A crown gear drives the rear axle of a wind-up toy through this pinion. Datum: the axle's line, with z = 0 at 7.0 mm from the crown's vertical axis and z pointing away from it.

- Crown: acetal, 28 teeth, module 0.5, 20° pressure angle, engaging from z = −0.2 to 1. The base of its teeth is 3.8 mm from the axle's line.
- Ratio: 2.33 axle turns to one of the crown.
- Axle: 3 mm steel, pushed in from the −z side. It has a knurl for this piece, about 3.15 mm across, and a thinner tip whose own knurl is about 2.75 mm across and must pass freely.
- Room along the axle: z = −2.5 to 9.7, where the case's bearing backs this piece while the axle is pressed in.
- Torque: 10 N mm running, up to 30 N mm when the toy is pushed.
- Greased, indoors. 100,000 a year.

The ratio gives 12 teeth. So few would be undercut at standard proportions, so the teeth are shifted outward by a quarter of the module. That also leaves 2.52 − 1.48 = 1.04 mm of wall between tooth root and bore, which a pressed hub needs.

At 30 N mm the tooth force is 30 / 3 = 10 N. The teeth run from z = −1.5 to 2.1, wider than the crown's, so the axle may float a little without losing contact.

Grip needs length, and the room lies on the side away from the crown. A 5.6 mm hub runs out to z = 8.9. The bore is 2.96 mm for 7.5 mm, tight on the axle's knurl but clear of the tip's, and slightly relieved beyond. A lead-in at the toothed end receives the axle.

Acetal, injection moulded: it gives enough to take a press fit. The crown is acetal too, and that pair wears quickly when dry, so the teeth depend on their grease.

The part in FreeCAD (millimetres):

```python
"""Axle pinion. The axle enters at its teeth; its hub bears on the case's bearing while the knurl is pressed in."""

import math
import FreeCAD as App
import Part
from FreeCAD import Vector

THIN = 1.4
DRAFT = 0.6
SLOPE = math.tan(math.radians(DRAFT))
LEAD = 0.3  # lead-in of holes and pegs
SHAFT_D = 3
SHAFT_PRESS = 2.96
AXLE_Y = 13.5
MODULE, PRESSURE, BACKLASH, SHIFT, ADDENDUM = 0.5, math.radians(20), 0.1, 0.25, 0.9
MAIN_T, SECOND_T, CROWN_T, AXLE_T = 42, 16, 28, 12  # 6.125 wheel turns to one of the key
CASE_W = 25.6


def polar(radius, angle):
    return radius * math.cos(math.radians(angle)), radius * math.sin(math.radians(angle))


def centres(teeth, mate):
    return MODULE * (teeth + mate) / 2


SECOND_WAY = 180 - math.degrees(math.asin(AXLE_Y / centres(MAIN_T, SECOND_T)))  # the crown stands over the axle
SECOND_AT = polar(centres(MAIN_T, SECOND_T), SECOND_WAY)
PINION_X, PINION_TEETH = SECOND_AT[0] + MODULE * CROWN_T / 2, (-1.5, 2.1)
PINION_HUB, PINION_END = SHAFT_D + 2.6, CASE_W / 2 - THIN - 0.8 - PINION_X


def post(at, d, z0, z1, grow=-1):
    """An upright round of diameter d at z0, drafted toward z1: thinner (-1), thicker (1), twice as much (2) or not at all (0)."""
    base, way, height = Vector(*at, z0), Vector(0, 0, z1 - z0), abs(z1 - z0)
    if not grow:
        return Part.makeCylinder(d / 2, height, base, way)
    return Part.makeCone(d / 2, d / 2 + grow * SLOPE * height, height, base, way)


def bore(d, start, land, end, at=(0, 0), relief=LEAD):
    """An upright hole that is straight from start over its land, and is relieved through a lead-in from there to end."""
    way = math.copysign(1, end - start)
    turn = start + way * land
    lead = Part.makeCone(d / 2, d / 2 + relief, LEAD, Vector(*at, turn), Vector(0, 0, way))
    return [post(at, d, start, turn, 0), lead, post(at, d + 2 * relief, turn + way * LEAD, end, 1)]


def lead_in(at, d, z, way, lead=LEAD):
    """The lead-in of an upright hole that opens at z and runs up (1) or down (-1)."""
    return Part.makeCone(d / 2 + lead, d / 2 - lead, 2 * lead, Vector(*at, z), Vector(0, 0, way))


def involute(angle):
    return math.tan(angle) - angle


def half_tooth(teeth, shift, r):
    """Half the angle that a tooth takes up at radius r."""
    pitch = MODULE * teeth / 2
    thick = MODULE * (math.pi / 2 + 2 * shift * math.tan(PRESSURE)) - BACKLASH / 2
    return math.degrees(thick / 2 / pitch + involute(PRESSURE) - involute(math.acos(min(1, pitch * math.cos(PRESSURE) / r))))


def gear(teeth, shift=0.0):
    """The outline of a spur gear, with a tooth on +x."""
    pitch = MODULE * teeth / 2
    root, tip = pitch + MODULE * (shift - 1.2), pitch + MODULE * (shift + ADDENDUM)
    foot = max(root, pitch * math.cos(PRESSURE) - 0.1)
    flank = [(r, half_tooth(teeth, shift, r)) for r in (foot, (foot + tip) / 2, tip)]
    edges = []
    for k in range(teeth):
        a, b = 360 * k / teeth, 360 * (k + 1) / teeth
        rising = [Vector(*polar(r, a - h), 0) for r, h in flank]
        falling = [Vector(*polar(r, a + h), 0) for r, h in flank[::-1]]
        gap = [falling[-1]] + [Vector(*polar(r, angle), 0) for r, angle in (
            (root, a + flank[0][1]), (root, b - flank[0][1]), (foot, b - flank[0][1]))]
        edges += [Part.Arc(*rising).toShape(), Part.LineSegment(rising[-1], falling[0]).toShape(), Part.Arc(*falling).toShape()]
        edges += [Part.LineSegment(p, q).toShape() for p, q in zip(gap, gap[1:]) if p.distanceToPoint(q) > 1e-6]
    return Part.Face(Part.Wire(edges))


pinion = gear(AXLE_T, SHIFT).translated(Vector(0, 0, PINION_TEETH[0])).extrude(Vector(0, 0, PINION_TEETH[1] - PINION_TEETH[0]))
pinion = pinion.fuse(post((0, 0), PINION_HUB, PINION_TEETH[1], PINION_END, -2)).removeSplitter()
for tool in [*bore(SHAFT_PRESS, PINION_TEETH[0], 7.5, PINION_END, relief=0.15), lead_in((0, 0), SHAFT_PRESS, PINION_TEETH[0], 1)]:
    pinion = pinion.cut(tool)

result = pinion.removeSplitter()
Part.show(result)
```
